- Bears one long edge of a drone's removable foredeck hatch and its seal.
- Datum: x from the stern, y to port, z up from the widest line.
- It stands on the inner face of a 4 mm ASA wall at y = −80, between x = 2,870 and a printed frame at x = 3,862. Gear under the hatch reaches out to y = −64.
- The deck's outer face at y = −72.5 lies at z = 180 for x = 2,800, at 143 for x = 3,400 and at 78 for x = 3,880, in a fair curve. The hatch is 2.5 mm thick. Its sponge seal is 12 mm wide and 5 thick, and must be squeezed to 3.7.
- Eleven M4 screws come through the hatch square to the deck, at y = −72.5 and x = 2,900, 3,030, 3,160 and then every 80 mm from 3,290 to 3,850. They are undone often.
- Pressure under the hatch: 0.05 bar, or about 32 N a screw. Salt water.
- 20 a year.

The seal decides the shape: the top must run 6.2 mm under the deck's outer face, 2.5 for the hatch and 3.7 for the squeezed sponge. In side view that is one fair curve, so the rail is milled from 15 mm ASA sheet with that curve as its edge. A laser would melt and char ASA of this thickness, and the fumes are poisonous. ASA also glues well to the wall, and the joint runs the rail's full length.

The milled edge is level across, but the deck falls outboard, by 4 degrees aft and 7 at the bow. Only the seal's middle is therefore squeezed to 3.7. At the bow its inner edge stays at about 4.4 and its outer edge goes down to 2.9, or 12 and 42 per cent of squeeze. The outer half always has its quarter or more, and stops water from the hatch's edge. But the screws pass through the seal's middle, and water that comes down past them meets only the inner half, which has less than its quarter. As drawn, the rail therefore misses the squeeze that the seal needs. Its top must be milled to the deck's fall across the width too, with the height at y = −72.5 kept; the seal then has about 3.7 from edge to edge. With the sheet's outboard face up, a ball-nosed cutter reaches this slope.

The sheet's 15 mm become the rail's width. They carry the 12 mm seal with 1.5 mm to spare on each side, and end at y = −65, clear of the hatch's gear. The rail is also 15 mm deep, which leaves room for an M4 insert 11 mm long.

Threads cut in plastic would wear out with repeated opening. Eleven 5.6 mm holes therefore take heat-set stainless inserts. These must have closed ends: the holes run right through the rail, and open inserts would let water past the screws into the hull. They are drilled after cutting, because they stand square to the sloping deck and not to the sheet.

The part in OpenSCAD (millimetres):

```openscad
// Starboard hatch rail, drawn in side view: x runs from the stern, y up from the widest line, and z to starboard from the rail's inner face, 65 mm off the centre line.

$fn = 96;

LENGTH = 4140;
HULL_ROWS = [  // x, half beam, depth, height
    [0, 20, 4, 4], [30, 118, 27, 28], [100, 186, 52, 54], [200, 228, 74, 77], [500, 276, 106, 116],
    [1200, 324, 146, 166], [2100, 338, 168, 188], [2800, 318, 170, 182], [3400, 264, 140, 146],
    [3880, 182, 81, 82], [4040, 120, 46, 46], [4110, 68, 23, 23], [LENGTH, 12, 4, 4]];
FULLNESS = 2.4;
SHELL = 2.5;
BOND = 0.2;  // glue line
BOW_JOINT = 3880;
TROUGH = 80;  // half width
TROUGH_END = 2870;  // forward end
INSERT_HOLE = 5.6;
RAIL = 15;  // under the foredeck hatch
RAIL_DEPTH = 15;
RAIL_SCREWS = [2900, 3030, 3160, each [3290:80:3850]];
DECK_GAP = 3.7;
BOW_LAND = 18;
ARC_STEPS = 16;

// Stations crowd towards the round ends.
function run(x) = acos(1 - 2 * x / LENGTH);

function stations(x0, x1, count) =
    [for (k = [0:count]) LENGTH / 2 * (1 - cos(run(x0) + (run(x1) - run(x0)) * k / count))];

STEPS = [for (k = [0:len(HULL_ROWS) - 2]) run(HULL_ROWS[k + 1][0]) - run(HULL_ROWS[k][0])];

function relax(rates, slopes, rounds) =
    rounds == 0 ? slopes :
    relax(rates, [for (k = [0:len(STEPS)])
        k == 0 || k == len(STEPS) ? slopes[k] :
        (STEPS[k] * (3 * rates[k - 1] - slopes[k - 1]) + STEPS[k - 1] * (3 * rates[k] - slopes[k + 1]))
            / (2 * (STEPS[k - 1] + STEPS[k]))], rounds - 1);

// The slopes of a batten that is sprung through one column of the rows.
function batten(column) =
    let (rates = [for (k = [0:len(STEPS) - 1]) (HULL_ROWS[k + 1][column] - HULL_ROWS[k][column]) / STEPS[k]])
    relax(rates, concat([rates[0]], rates), 60);

BATTENS = [for (column = [1:3]) batten(column)];

// Half beam, depth and height at x.
function lines(x) =
    let (
        k = max(len([for (row = HULL_ROWS) if (row[0] < x) 1]) - 1, 0),
        a = HULL_ROWS[k],
        b = HULL_ROWS[k + 1],
        h = STEPS[k],
        t = (run(x) - run(a[0])) / h
    )
    [for (c = [1:3])
        pow(1 - t, 2) * ((1 + 2 * t) * a[c] + t * h * BATTENS[c - 1][k])
        + t * t * ((3 - 2 * t) * b[c] + (t - 1) * h * BATTENS[c - 1][k + 1])];

function outside(x, angle) =
    let (
        size = lines(x),
        half = size[0],
        low = size[1],
        high = size[2],
        c = cos(angle),
        s = sin(angle),
        r = pow(pow(abs(c), FULLNESS) + pow(abs(s), FULLNESS), -1 / FULLNESS)
    )
    [x, half * r * c, ((high + low) + (high - low) * r * s) / 2 * r * s];

function normal(x, angle) =
    let (n = cross(outside(x, angle + 0.1) - outside(x, angle - 0.1), outside(x + 1, angle) - outside(x - 1, angle)))
    n / norm(n);

// A point of the section at x, inset under the outer face; angle 0 is to port, 90 on top.
function skin(x, angle, inset = 0) =
    let (n = normal(x, angle))
    outside(x, angle) - [0, n.y, n.z] * (inset / (n.y * n.y + n.z * n.z));

function close_in(x, y, inset, angle, rounds) =
    rounds == 0 ? angle :
    close_in(x, y, inset,
        angle - (skin(x, angle, inset).y - y) * 0.2 / (outside(x, angle + 0.1).y - outside(x, angle - 0.1).y),
        rounds - 1);

// Where the deck crosses y.
function angle_at(x, y, inset = 0) = close_in(x, y, inset, acos(y / lines(x)[0]), 6);

function height_at(x, y, inset = 0) = skin(x, angle_at(x, y, inset), inset).z;

function rail_top(x) = height_at(x, TROUGH - RAIL / 2, SHELL + DECK_GAP);

// The arc from a through b to c, without its first point.
function arc(a, b, c) =
    let (
        u = b - a,
        v = c - a,
        centre = a + [v.y * (u * u) - u.y * (v * v), u.x * (v * v) - v.x * (u * u)] / (2 * (u.x * v.y - u.y * v.x)),
        r = norm(a - centre),
        from = atan2(a.y - centre.y, a.x - centre.x),
        to = atan2(c.y - centre.y, c.x - centre.x)
    )
    [for (k = [1:ARC_STEPS])
        let (angle = from + (to - from) * k / ARC_STEPS)
        k == ARC_STEPS ? c : centre + r * [cos(angle), sin(angle)]];

function arcs_through(points) =
    [points[0], for (k = [0:2:len(points) - 3]) each arc(points[k], points[k + 1], points[k + 2])];

// A place on the outer face, z pointing out.
module on_skin(x, y) {
    angle = angle_at(x, y);
    n = normal(x, angle);
    translate(outside(x, angle))
        rotate([0, acos(n.z), atan2(n.y, n.x)])
            children();
}

// From the hull's frame to the side view of the rail.
module side_view() {
    translate([0, 0, RAIL - TROUGH])
        rotate([-90, 0, 0])
            children();
}

top = arcs_through([for (x = stations(TROUGH_END + 5, BOW_JOINT - BOW_LAND - BOND, 12)) [x, rail_top(x)]]);

difference() {
    linear_extrude(height = RAIL)
        polygon(concat(top, [for (k = [len(top) - 1:-1:0]) top[k] - [0, RAIL_DEPTH]]));

    // Holes square to a curved skin.
    side_view()
        for (x = RAIL_SCREWS)
            on_skin(x, RAIL / 2 - TROUGH)
                cylinder(d = INSERT_HOLE, h = 2 * (RAIL_DEPTH + 8), center = true);
}
```
